On each side of a tug's hull, one of these ties the lift arm's hinge to the 3 mm side wall. Take the hinge axis as datum. A 32 mm round boss on that axis is welded into the part. The wall is cut away for it from 25 mm below the axis up to the hull's top edge, 24 mm above, and as far as 187 mm forward. A 50 mm square cross beam butts against the inner face, its centre 5 mm ahead of the axis. The deck's M6 side screw enters 85 mm forward and 5 mm below. The hinge pulls with up to 2.1 kN along the hull, acting 20 mm outside the hull's side. The maker needs 120 a year.

The hinge load acts outside the hull, so it twists the boss as well as pulling it: 2.1 kN at 25 mm from the bar's middle is 53 Nm. A 3 mm wall would flex there. I use a 10 mm S235 plate, which also holds the deck screw by 7 mm of M6 thread without a nut.

The plate is laser cut, 207 × 49 mm, and fills the wall's opening. Its long lower edge and front end spread the load into the thin wall by weld. Its rear end finishes flush with the cross beam, 20 mm behind the axis.

The boss hole is 32.4 mm, which leaves 0.2 mm all round for fitting before welding. Above and below it 16.6 mm of plate remain in all, so the pull gives 2,100 / 166 = 13 MPa. The 53 Nm bend the same section: if the plate took them there without the cross beam's help, they would add 53,000 / (16.6 × 10² / 6) = 191 MPa. That makes 204 MPa at most, under S235's yield of 235 MPa, and the beam welded behind the plate lowers it.

The M6 hole is tapped in the welded hull, from the deck's own hole, so the two line up whatever the welding has moved.

The part in CadQuery (millimetres):

```python
"""Hinge bar. x runs to the hull's rear, y up and z through the plate; the hinge axis is at x 830, y 290."""

import cadquery as cq

SHEET = 3
HEAVY = 10
BEND_R = 3
BEND = SHEET + BEND_R
DECK_TOP = 320
WALL_TOP = DECK_TOP - BEND
POD_REAR = 800
BEAM, BEAM_UNDER = 50, 265
HINGE_BAR_X = 643
DECK_SCREW_X, DECK_SCREW_Z = (62, 745), 285
WELD_GAP = 0.2
HINGE = (830, 290)
HINGE_BOSS = 32

BEAM_REAR = POD_REAR + BEAM

bar = (
    cq.Workplane("XY")
    .moveTo(HINGE_BAR_X, BEAM_UNDER)
    .rect(BEAM_REAR - HINGE_BAR_X, WALL_TOP - BEAM_UNDER, centered=False)
    .moveTo(*HINGE)
    .circle(HINGE_BOSS / 2 + WELD_GAP)
    .moveTo(DECK_SCREW_X[1], DECK_SCREW_Z)
    .circle(6 / 2)
    .extrude(HEAVY)
    .edges("|Z and >X")
    .fillet(4)
)

result = bar
```
